A spraying drone of 49 kg loaded stands on two skids, and this leg joins the front end of one skid to the belly. The datum is the point where the leg's axis meets the belly. The skid's axis runs fore and aft, 178 mm outboard and 264 mm below, and its tube, 18 mm across, ends 54 mm ahead of the datum in an 18.2 mm coupler with a 4 mm cross screw 10 mm from the joint. The coupler reaches 20 mm to each side of the joint, is 30 mm across up to 15 mm from it, and stands on the ground. At the top a socket of 18.1 mm bore holds the leg from 22 to 54 mm along its axis; it points forward by 43° in a plane that leans outward by 34°. The ground contact must reach 75 mm ahead of the datum. Landings are at 0.5 m/s on rough ground. 1,200 a year.

Socket and skid axis lie in one leaning plane, so a single tube can be bent flat, without a twist between bends. From the socket it runs forward to a knee, turns back by 62°, then turns by 71° into the skid's line. One bend straight from the socket's angle would also get there, but would stand 228 mm ahead of the datum; the knee keeps it to 176 mm. Level tube starts 88 mm ahead, but it runs 6 mm above firm ground, since the thicker coupler bears first. On the coupler alone the contact would end 69 mm ahead, 6 mm short of the 75 mm needed. The leg therefore carries a ring as thick as the coupler, 30 mm across, which stands on the ground from 75 to 86 mm ahead and clears the coupler's end by 1 mm. The ring is turned from 6061-T6, weighs 13 g, and is slid on from the skid's end and bonded once tube and ring are anodised. The ground presses it against the tube, and coupler and bend keep it in place if the bond lets go. Both bends have a 60 mm radius, over three diameters, and 34 mm stays straight, of which coupler and ring take 32 mm. The tube is 18 × 2.5 mm in 6061-T6, anodised. It is bent in T4 and then aged to T6, since the bends stretch its outside by 15%, more than T6 can be relied on to bear. A quarter of the weight, 121 N, acts at most 0.164 m from the socket's mouth, at the ring's front edge: 20 N m over 417 mm³ is 48 MPa at rest. That leaves a factor of over five for landings, which must be tested.

CAD program (OpenSCAD, mm):

```openscad
// Front leg, drawn flat in its leaning plane: the datum is the origin, X points forward and Y up the slope.

$fn = 96;
eps = 0.02;

FRAME_Z = 281;
DECK_T = 2;
BELLY_Z = FRAME_Z - DECK_T;
LEG_D = 18;
LEG_WALL = 2.5;
LEG_R = 60;
LEG_LEAN = 34;
LEG_RAKE = 43;
SKID_Z = 15;
LEG_TOP_Y = -258;
SKID_END_Y = -312;
// the front knee: distance down the leg's plane, and angle of the shin
KNEE_DOWN = 188;
KNEE_BACK = 19;
LEG_SEAT = 22;
COUPLER_SCREW = 10;
// a bonded ring, as thick as the coupler, carries the ground contact on; it starts 21 mm from the joint, 1 mm clear of the coupler
FOOT_D = 30;
FOOT_FROM = 21;
FOOT_L = 11;
LEG_DROP = (BELLY_Z - SKID_Z) / cos(LEG_LEAN);

// The leg's centre line in its plane, from the socket's floor to the skid.
start = [LEG_SEAT * sin(LEG_RAKE), -LEG_SEAT * cos(LEG_RAKE)];
knee = [KNEE_DOWN * tan(LEG_RAKE), -KNEE_DOWN];
ankle = [knee.x - (LEG_DROP - KNEE_DOWN) * tan(KNEE_BACK), -LEG_DROP];
last = [LEG_TOP_Y - SKID_END_Y, -LEG_DROP];

function polar(r, a) = r * [cos(a), sin(a)];

// Centre of the bend that rounds a corner between the angles a and b.
function bend_centre(corner, a, b) = corner - polar(LEG_R / cos((b - a) / 2), (a + b) / 2);

knee_centre = bend_centre(knee, -KNEE_BACK, LEG_RAKE);
ankle_centre = bend_centre(ankle, -90, -KNEE_BACK);

module section(d, bore) {
    difference() {
        circle(d = d, $fn = 96);
        circle(d = bore, $fn = 96);
    }
}

// A straight pipe between two points of the leg's plane.
module pipe(from, to, d = LEG_D, bore = LEG_D - 2 * LEG_WALL) {
    way = to - from;
    translate(from)
        rotate([0, 90, atan2(way.y, way.x)])
            linear_extrude(norm(way))
                section(d, bore);
}

// A bend of the tube from angle a to angle b, run slightly into its neighbours.
module bend(centre, a, b) {
    translate(centre)
        rotate(a - eps)
            rotate_extrude(angle = b - a + 2 * eps, $fn = 192)
                translate([LEG_R, 0])
                    section(LEG_D, LEG_D - 2 * LEG_WALL);
}

difference() {
    union() {
        // drawn 1 mm into the tube's wall, so that ring and tube make one solid; the ring's real bore is 18.1 mm
        foot = last + [FOOT_FROM, 0];
        pipe(foot, foot + [FOOT_L, 0], FOOT_D, LEG_D - 2);

        pipe(start, knee_centre + polar(LEG_R, LEG_RAKE));
        bend(knee_centre, -KNEE_BACK, LEG_RAKE);
        pipe(knee_centre + polar(LEG_R, -KNEE_BACK), ankle_centre + polar(LEG_R, -KNEE_BACK));
        bend(ankle_centre, -90, -KNEE_BACK);
        pipe(ankle_centre + polar(LEG_R, -90), last);
    }
    translate([last.x + COUPLER_SCREW, last.y, -LEG_D])
        cylinder(d = 4.2, h = 2 * LEG_D);
}
```
